This shaft turns the cam that relieves a gear shaper's cutter on each return stroke. It lies across the machine's cast base. Positions run along it from the machine's middle plane, near side negative.

- Ball bearings 40 x 80 x 18: at -160 to -142 and 255 to 273. The near one locates the shaft.
- Belt pulley: bore 48, at -70 to -20. Cam: bore 48, at 105 to 145. Both have keyways for 14 x 9 keys, and must keep their angle to each other.
- Encoder coupling: bore 8, on the near end from -180.
- Wall with a hole of 66, at 65 to 85.
- The pulley hangs in the base first. The shaft then enters from the far side, with cam and far bearing on it.
- Loads: 30 N m, 1 kN sideways at the pulley, 330 N at the cam, up to 1,000 rpm.
- Oil mist; 20 a year.

The order of fitting sets the shape. The near end must pass through the pulley, so the shaft steps down toward both ends from a collar of 56 between pulley and cam. Both parts butt against that collar, and it passes the 66 hole with 5 mm to spare.

Circlip grooves hold pulley, cam and both bearings from outside, so no threads are needed. The bearing seats are 40.015, slightly tight. The 48 seats are 47.97, so the pulley slides on.

At the pulley, 1 kN bends the shaft by about 0.016 mm, and the stress at the keyseat is 8 MPa. Stiffness is ample. I use heat-treated 42CrMo4 bar, turned and then ground between centres, so all seats run true to the encoder's 8 mm end.

The ground steps end in reliefs at their shoulders, so the wheel runs out and the rings seat square. Both keyseats lie in one line, which fixes the cam's timing to the pulley.

The part in build123d (millimetres):

```python
"""Camshaft."""

import math
from build123d import *

PRESS = 0.03
SEAT = 0.015
LEAD_IN = 1
EDGE_BREAK = 0.5
RELIEF, CENTRE_HOLE = (2.5, 0.3, 0.6, 15), 4  # DIN 509 E: width, depth, radius, ramp; mouth of a 60 degree centre
BASE_BELT_Y = -45
PULLEY_W = 50
CAM_Y = (105, 145)
CAM_BEARING_Y = (-160, 255)
CAM_STEPS = [(8, -180, -166), (40 + SEAT, -166, -142), (48 - PRESS, -142, -20), (56, -20, CAM_Y[0]),
             (48 - PRESS, CAM_Y[0], CAM_BEARING_Y[1]), (40 + SEAT, CAM_BEARING_Y[1], 279)]
BEARING = {"NN3016": (80, 125, 34), "7212": (60, 110, 22), "22208": (40, 80, 23), "30212": (60, 110, 23.75),
           "30206": (30, 62, 17.25), "61814": (70, 90, 10), "6205": (25, 52, 15), "6208": (40, 80, 18),
           "NATR10": (10, 30, 15)}
CIRCLIP = {16: (15.2, 1, 1.1), 25: (23.9, 1.2, 1.3), 40: (37.5, 1.75, 1.85), 48: (45.5, 1.75, 1.85),
           70: (67, 2.5, 2.65)}  # DIN 471: groove, thickness, slot
KEY = {24: (8, 7, 4, 3.3), 48: (14, 9, 5.5, 3.8), 55: (16, 10, 6, 4.3), 70: (20, 12, 7.5, 4.9)}  # DIN 6885
KEY_L = 40
CAM_KEY_L = 32
CUT = Mode.SUBTRACT
BELOW = (Align.CENTER, Align.CENTER, Align.MAX)
DOWN = Rot(180, 0, 0)


def lift(z):
    return Pos(0, 0, z)


def mid(span):
    return sum(span) / 2


def turned(points, mode=Mode.ADD, rounded=(), radius=0):
    """A profile of (radius, z), revolved about z; some of its corners may be rounded."""
    with BuildSketch(Plane.XZ) as section:
        Polygon(*points, align=None)
        if rounded:
            fillet([section.vertices().sort_by_distance(corner)[0] for corner in rounded], radius)
    revolve(section.sketch, Axis.Z, mode=mode)


def shouldered(steps, edge=LEAD_IN, ground=()):
    """A turned piece with every outer corner chamfered; the steps that are ground end in a relief at their shoulder."""
    points, roots, (width, depth, radius, ramp) = [], [], RELIEF
    for k, (diameter, *span) in enumerate(steps):
        r = diameter / 2
        for z, inward in zip(span, (1, -1)):
            beside = steps[k - inward][0] if 0 <= k - inward < len(steps) else 0
            cut = EDGE_BREAK if beside else edge
            if beside < diameter - 2 * cut:
                corner = [(r - cut, z), (r, z + inward * cut)]
            elif k in ground and beside > diameter + 2 * radius:
                floor = width - depth / math.tan(math.radians(ramp))
                corner = [(r - depth, z), (r - depth, z + inward * floor), (r, z + inward * width)]
                roots.append(corner[0])
            else:
                corner = [(r, z)]
            points += corner[::inward]
    turned([(0, steps[0][1]), *points, (0, steps[-1][2])], rounded=roots, radius=radius)


def centre_holes(*ends):
    with Locations(*ends):
        Cone(0, CENTRE_HOLE / 2, CENTRE_HOLE / 2 * math.sqrt(3), align=BELOW, mode=CUT)


def keyseat(shaft, z, length=KEY_L, radius=0):
    width, _, depth, _ = KEY[shaft]
    with BuildPart() as slot:
        with BuildSketch(Plane.YZ.offset(shaft / 2 - depth)), Locations((0, z)):
            SlotOverall(length, width, rotation=90)
        extrude(amount=depth + 1)
        if radius:
            fillet(slot.faces().sort_by(Axis.X)[0].edges(), radius)
    add(slot.part, mode=CUT)


def circlip_groove(shaft, top, centre=(0, 0)):
    groove, _, slot = CIRCLIP[shaft]
    with BuildSketch(Plane.XY.offset(top)) as ring:
        with Locations(centre):
            Circle(shaft / 2 + 1)
            Circle(groove / 2, mode=CUT)
    extrude(ring.sketch, amount=-slot, mode=CUT)


near, far = CAM_BEARING_Y
with BuildPart() as shaft:
    shouldered(CAM_STEPS, ground=(1, 2, 4, 5))
    centre_holes(lift(CAM_STEPS[0][1]) * DOWN, lift(CAM_STEPS[-1][2]))
    keyseat(48, BASE_BELT_Y)
    keyseat(48, mid(CAM_Y), CAM_KEY_L)
    circlip_groove(40, near)
    circlip_groove(48, BASE_BELT_Y - PULLEY_W / 2)
    circlip_groove(48, CAM_Y[1] + CIRCLIP[48][2])
    circlip_groove(40, far + BEARING["6208"][2] + CIRCLIP[40][2])

result = shaft.part
```
